Design the hollow rotor of a ball-screw actuator: 2,500 rpm, 3,000 N either way. Distances run back from its front face.

- Ball nut: 36 mm body, 32 long, flange on the front face; six M6 on a 47 mm circle at 45, 90, 135, 225, 270 and 315°, entering 6 mm.
- Seal lip: 55 mm, at 12.7.
- Thrust bearings: 45 mm bore, 15 to 39, then an M45 × 1 nut, 6 long.
- Magnet ring: 40 mm bore, 51 to 73.
- Rear bearing: 35 mm bore, 96.5 to 103.5.
- Brake disc: 16 mm square hole, 130.6 to 135, 2.4 N m.
- Encoder hub: 6 mm bore, from 137.

Bearings and magnets go on from the rear. Inside, the screw carries 29 mm washers, which must meet a floor at 109.5 with up to 4.2 kN; a 16 mm disc, 5 thick, then travels 5.2 mm further. Keep inertia low. 1,000 a year.

Bearings and magnets slide on from the rear, so the diameters fall in steps: 55, 45, 40, 35, the 16 mm square and the 6 mm stub. It is turned from quenched and tempered 42CrMo4, and its seats are ground.

Low inertia means thin walls. The bore is 36 mm over the nut's first 18 mm, opens to 39 as far back as 47, then narrows to 35 under the magnets and 31 behind them. The tube's thinnest wall is 1.7 mm, beside the rear bearing. The stop load bends the 3 mm floor on a 4 mm arm: 6 × 4,200 × 4 / (π × 31 × 3²) = 115 MPa. Past the floor, a 17 mm well 11 mm deep takes the disc.

The tightest spot is the head. The M6 threads leave at most 1 mm of steel outside them. They end at 9.5 mm, and only the band from 11 to 14 mm is induction hardened for the seal, so the steel round the threads stays tough. The square is 15.92 mm, which lets the brake disc float.

CAD program (CadQuery, mm):

```python
"""Rotor shaft. Takes the ball nut at the front and the retracted screw in a blind bore; behind the rear journal come the brake's square and the encoder's stub.

z = 0 is the shaft's front face. A name that ends in _AT counts from the actuator's mounting face, 6 mm ahead of it."""

import math
import cadquery as cq

BREAK, LEAD_IN = 0.3, 0.5  # edge break, and chamfer where pieces go together
SLIP, REGISTER_PLAY = 0.03, 0.08  # play of a slip fit, and of a spigot or square that carries no bearing; both come off the shaft
M6_CORE = 5
DRILL_POINT = 140
SCREW_L, STROKE, OVERTRAVEL = 110, 55, 0.5
TIP_AT = -31
NUT_AT = 6  # the flange's seat on the rotor
NUT_D = 36
NUT_BODY_L = 32
NUT_PCD = 47
NUT_ANGLES = (45, 90, 135, 225, 270, 315)
SCREW_END_AT = TIP_AT + SCREW_L
STROKE_OUT = SCREW_END_AT - (NUT_AT + NUT_BODY_L) - OVERTRAVEL
STROKE_IN = STROKE - STROKE_OUT
BUFFER_FITTED = 15.5
BUFFER_TRAVEL = 6
WASHER_T = 3
STOP_D = 16
STOP_T = 5
STOP_AT = SCREW_END_AT + 2 * WASHER_T + BUFFER_FITTED
THRUST_D = 45
THRUST_W = 12
THRUST_AT = 21
SHOULDER_AT = THRUST_AT + 2 * THRUST_W
REAR_D = 35
REAR_W = 7
JOURNAL_D = REAR_D + 0.01  # k5
LOCK_NUT_T = 6
STATOR_AT = 59
STACK_L = 18
ROTOR_BORE = 40
MAGNET_OVERHANG = 2
BRAKE_SQUARE = 16
BEARING_PLATE_AT = 101.5
REAR_BEARING_AT = BEARING_PLATE_AT + 1
HUB_AT = 143
HUB_BORE = 6
HEAD_D, HEAD_L, ABUTMENT_D = 55, THRUST_AT - NUT_AT, 52
NUT_SCREW_DEPTH, NUT_SCREW_DRILLED = 9.5, 12  # the screws enter 6, and the tap's lead leaves 7 of full thread
RELIEF_W, RELIEF_DEPTH, THREAD_RELIEF_W = 1.5, 0.3, 2
THREAD_FROM = SHOULDER_AT - NUT_AT + LEAD_IN
THREAD_TO = THREAD_FROM + LOCK_NUT_T
COLLAR_D, RING_FROM = 43.4, STATOR_AT - MAGNET_OVERHANG - NUT_AT
RING_TO = RING_FROM + STACK_L + 2 * MAGNET_OVERHANG
TUBE_D, TUBE_END_D, TUBE_ROOM_D, TUBE_BORE, END_WALL = 37, 34.5, 35, 31, 3
BORE_DEPTH = STOP_AT + STROKE_IN + OVERTRAVEL - NUT_AT
WELL_D, WELL_DEPTH = STOP_D + 1, BORE_DEPTH + STOP_T + BUFFER_TRAVEL  # takes the stop disc while the buffer gives
PILOT_L = HEAD_L + 3
RECESS_D, RECESS_TO = 39, RING_FROM - 4
JOURNAL_FROM = REAR_BEARING_AT - NUT_AT
STUB_FROM, STUB_L = HUB_AT - NUT_AT, 5.5
SPINDLE_D, SQUARE_L, SQUARE_LEAD = 21, 8.5, 1.5
SHAFT_L = STUB_FROM + STUB_L


def polar(radius, angle):
    return radius * math.cos(math.radians(angle)), radius * math.sin(math.radians(angle))


NUT_SCREWS = [polar(NUT_PCD / 2, angle) for angle in NUT_ANGLES]
SHAFT_HEAD = [(HEAD_D - 1, 0), (HEAD_D, 1.2), (HEAD_D, HEAD_L - 0.8), (ABUTMENT_D, HEAD_L)]
SHAFT_STEPS = [(THRUST_D, HEAD_L), (THRUST_D, THREAD_TO - 0.8), (COLLAR_D, THREAD_TO), (COLLAR_D, RING_FROM - BREAK), (COLLAR_D - 2 * BREAK, RING_FROM),
               (ROTOR_BORE - SLIP, RING_FROM), (ROTOR_BORE - SLIP, RING_TO), (TUBE_D, RING_TO + 3), (TUBE_D, JOURNAL_FROM),
               (JOURNAL_D, JOURNAL_FROM), (JOURNAL_D, JOURNAL_FROM + REAR_W), (TUBE_END_D, JOURNAL_FROM + REAR_W + 1),
               (TUBE_END_D, BORE_DEPTH + END_WALL - LEAD_IN), (TUBE_END_D - 2 * LEAD_IN, BORE_DEPTH + END_WALL),
               (SPINDLE_D, BORE_DEPTH + END_WALL), (SPINDLE_D, STUB_FROM - SQUARE_LEAD), (BRAKE_SQUARE - 1, STUB_FROM),
               (HUB_BORE - SLIP, STUB_FROM), (HUB_BORE - SLIP, SHAFT_L - LEAD_IN), (HUB_BORE - 2 * LEAD_IN, SHAFT_L)]
SHAFT_RELIEFS = [(THRUST_D - 2 * RELIEF_DEPTH, HEAD_L, RELIEF_W), (COLLAR_D, THREAD_FROM - THREAD_RELIEF_W, THREAD_RELIEF_W),
                 (REAR_D - 2 * RELIEF_DEPTH, JOURNAL_FROM, RELIEF_W)]  # diameter, from, width
SHAFT_BORE = [(NUT_D + 2 * LEAD_IN, 0), (NUT_D, LEAD_IN), (NUT_D, PILOT_L + 2), (TUBE_ROOM_D, PILOT_L + 3), (TUBE_ROOM_D, RING_TO - 2), (TUBE_BORE, RING_TO + 2)]


def turned(outline):
    """Turned piece, its half section given as (diameter, z) and revolved about z."""
    return cq.Workplane("XZ").polyline([(d / 2, z) for d, z in outline]).close().revolve(360, (0, 0, 0), (0, 1, 0))


def ring(inner, outer, low, high):
    return turned([(inner, low), (outer, low), (outer, high), (inner, high)])


def blind_thread(d, core, depth, drilled):
    """What drill and tap take out of a blind hole, from z = 0 upward."""
    point = core / 2 / math.tan(math.radians(DRILL_POINT / 2))
    return turned([(0, 0), (d, 0), (d, depth), (core, depth), (core, drilled), (0, drilled + point)])


bore = [(0, WELL_DEPTH), (WELL_D, WELL_DEPTH), (WELL_D, BORE_DEPTH), (TUBE_BORE, BORE_DEPTH)] + SHAFT_BORE[::-1]
shaft = turned(SHAFT_HEAD + SHAFT_STEPS + [(0, SHAFT_L)] + bore)
for d, z, width in SHAFT_RELIEFS:
    shaft = shaft.cut(ring(d, HEAD_D, z, z + width))
shaft = shaft.cut(ring(TUBE_BORE, RECESS_D, PILOT_L, RECESS_TO))

m6 = blind_thread(6, M6_CORE, NUT_SCREW_DEPTH, NUT_SCREW_DRILLED)
for x, y in NUT_SCREWS:
    shaft = shaft.cut(m6.translate((x, y, 0)))

around_square = (
    cq.Workplane("XY", origin=(0, 0, STUB_FROM - SQUARE_L))
    .circle(SPINDLE_D)
    .rect(BRAKE_SQUARE - REGISTER_PLAY, BRAKE_SQUARE - REGISTER_PLAY)
    .extrude(SQUARE_L)
)
result = shaft.cut(around_square)
```
